- Job: carry a pole-mounted fuse cutout from a crossarm bracket by the middle of its porcelain insulator.
- Datum: the insulator's centre. The insulator leans 25° from plumb, top away from the bracket.
- Porcelain: a round cavity square to the insulator's axis, 44 mm across and 54 mm deep, its mouth 37 mm behind the axis. Cement fills it and needs at least 3 mm all round.
- Bracket: a level plate with two M12 or 1/2 inch bolts, 36 mm apart.
- Room: bolts and washers must clear sheds 108 mm across, which start 36 mm above the centre and 41 mm below it.
- Load: 276 N downward, acting 44 mm ahead of the datum. When the fuseholder is pushed shut, also 200 N toward the bracket, square to the insulator's axis and crossing it 105 mm above the datum. The insert may neither pull out nor twist in the cement.
- Outdoors for decades, in rain and ice.
- 20,000 a year.

The insert has to grip cement at one end and lie flat on a level plate at the other, while the insulator between them leans. A drop forging in S355 gives round shank, disc and flat tab in one piece. It is drilled and then hot-dip galvanised.

The shank is 18 mm round. Two grooves about 2 mm deep key it against pull. It ends in a disc 28 mm across and 8 mm thick, whose flat sides stop it twisting. The disc leaves 8 mm of cement at its rim and 5 mm at its end.

Outside the porcelain the shank spreads into a tab 32 × 8 mm, angled 25° so that it is level when mounted. Two 14 mm holes take either bolt with zinc on the steel. The inner hole is 85 mm behind the datum, so the moment there is 276 × 129 mm = 36 N·m. The closing thrust slants upward, 115 mm above the hole, and takes 200 × 115 N·mm = 23 N·m off while it lasts. The tab's edges are round, so what is left beside the hole has a section modulus of about 155 mm³ and sees about 230 MPa, two thirds of yield.

CAD program (FreeCAD, mm):

```python
"""Centre insert, drawn with the insulator upright: origin at its centre, z up along it, x away from the bracket."""

import FreeCAD as App
import Part
from FreeCAD import Vector
from math import atan2, cos, degrees, radians, sin, tan

TILT = 25
ROD_D = 18
TAB_X, TAB_L, TAB_W, TAB_T, TAB_NECK = -69, 78, 32, 8, 13
TAB_HOLES, TAB_HOLE_D = (23, 59), 14  # for M12 or 1/2 inch crossarm bolts
CORRUGATIONS, CENTRE_SHANK_X, PADDLE_X, PADDLE_D = (-26, -14), 4, -2, 28  # keys against pull and twist


def polar(length, angle, start=(0, 0)):
    """The point (x, z) that far from start, the angle counted from +z toward +x."""
    return start[0] + length * sin(radians(angle)), start[1] + length * cos(radians(angle))


def rounded(corners):
    """A face from corners (u, v) or (u, v, radius)."""
    points = [Vector(c[0], c[1], 0) for c in corners]
    bends = []  # start, middle and end of each corner's arc
    for i, corner in enumerate(corners):
        p = points[i]
        if len(corner) < 3:
            bends.append((p, p, p))
            continue
        radius = corner[2]
        back = (points[i - 1] - p).normalize()
        ahead = (points[(i + 1) % len(points)] - p).normalize()
        half = back.getAngle(ahead) / 2
        inward = (back + ahead).normalize()
        reach = radius / tan(half)
        bends.append((p + back * reach, p + inward * (radius / sin(half) - radius), p + ahead * reach))
    edges = []
    for i, (start, middle, end) in enumerate(bends):
        if len(corners[i]) == 3:
            edges.append(Part.Arc(start, middle, end).toShape())
        edges.append(Part.LineSegment(end, bends[(i + 1) % len(bends)][0]).toShape())
    return Part.Face(Part.Wire(edges))


def upright(face):
    """The face turned from the XY plane into the XZ plane."""
    return face.rotated(Vector(0, 0, 0), Vector(1, 0, 0), 90)


TAB = App.Placement(Vector(TAB_X, 0, 0), App.Rotation(Vector(0, 1, 0), -TILT))  # the tab's middle plane, level when mounted


def neck_and_tab(r, neck_x):
    """The transition from the round rod to the slot section, and the tab that runs on from it."""
    height = TAB_T / cos(radians(TILT))
    y, z = (TAB_W - height) / 2, height / 2
    a, b = Vector(TAB_X, y, z), Vector(TAB_X, -y, z)
    c, d = Vector(TAB_X, -y, -z), Vector(TAB_X, y, -z)
    slot = [
        Part.LineSegment(a, b).toShape(),
        Part.Arc(b, Vector(TAB_X, -TAB_W / 2, 0), c).toShape(),
        Part.LineSegment(c, d).toShape(),
        Part.Arc(d, Vector(TAB_X, TAB_W / 2, 0), a).toShape(),
    ]

    def on_rod(angle):
        return Vector(neck_x, r * cos(radians(angle)), r * sin(radians(angle)))

    # the slot's first corner runs to the rod's side, the others run in radially
    corner = degrees(atan2(z, y))
    angles = [0, 180 - corner, 180 + corner, 360 - corner, 360]
    circle = [Part.Arc(on_rod(p), on_rod((p + q) / 2), on_rod(q)).toShape() for p, q in zip(angles, angles[1:])]

    faces = [Part.makeLoft([Part.Wire([e]), Part.Wire([f])], False, False).Faces[0] for e, f in zip(circle, slot)]
    section = Part.Face(Part.Wire(slot))
    shell = Part.Shell(faces + [Part.Face(Part.Wire(circle)), section])
    shell.sewShape()
    neck = Part.Solid(shell)

    tab = section.extrude(Vector(-cos(radians(TILT)), 0, -sin(radians(TILT))) * (TAB_L + 5))
    return neck, tab


def centre_forging():
    r, neck_x = ROD_D / 2, TAB_X + TAB_NECK
    grooves = [c for x in CORRUGATIONS for c in ((x - 4, r, 3), (x, r - 2.5, 3), (x + 4, r, 3))]
    rod = rounded([(neck_x, 0), (neck_x, r), *grooves, (CENTRE_SHANK_X - 1.5, r, 3), (CENTRE_SHANK_X, 0)])
    rod = rod.revolve(Vector(0, 0, 0), Vector(1, 0, 0), 360)

    paddle = upright(rounded([(PADDLE_X, -TAB_T / 2), (PADDLE_X + PADDLE_D / 2 - 0.5, -TAB_T / 2, 2), (PADDLE_X + PADDLE_D / 2, 0),
                              (PADDLE_X + PADDLE_D / 2 - 0.5, TAB_T / 2, 2), (PADDLE_X, TAB_T / 2)]))
    paddle = paddle.revolve(Vector(PADDLE_X, 0, 0), Vector(0, 0, 1), 360)

    neck, tab = neck_and_tab(r, neck_x)

    # the end is drafted to both dies
    end = polar(TAB_L, 270 - TILT, (TAB_X, 0))
    beyond = upright(rounded([end, polar(12, 7, end), polar(30, 270, end), polar(12, 180 - TILT, end)]))
    beyond = beyond.translated(Vector(0, -TAB_W, 0)).extrude(Vector(0, 2 * TAB_W, 0))

    return rod.fuse(paddle).fuse(neck).fuse(tab.cut(beyond)).removeSplitter()


forging = centre_forging()
for s in TAB_HOLES:
    hole = Part.makeCylinder(TAB_HOLE_D / 2, 2 * TAB_T, Vector(-s, 0, -TAB_T))
    forging = forging.cut(hole.transformed(TAB.toMatrix()))

result = forging
Part.show(result)
```
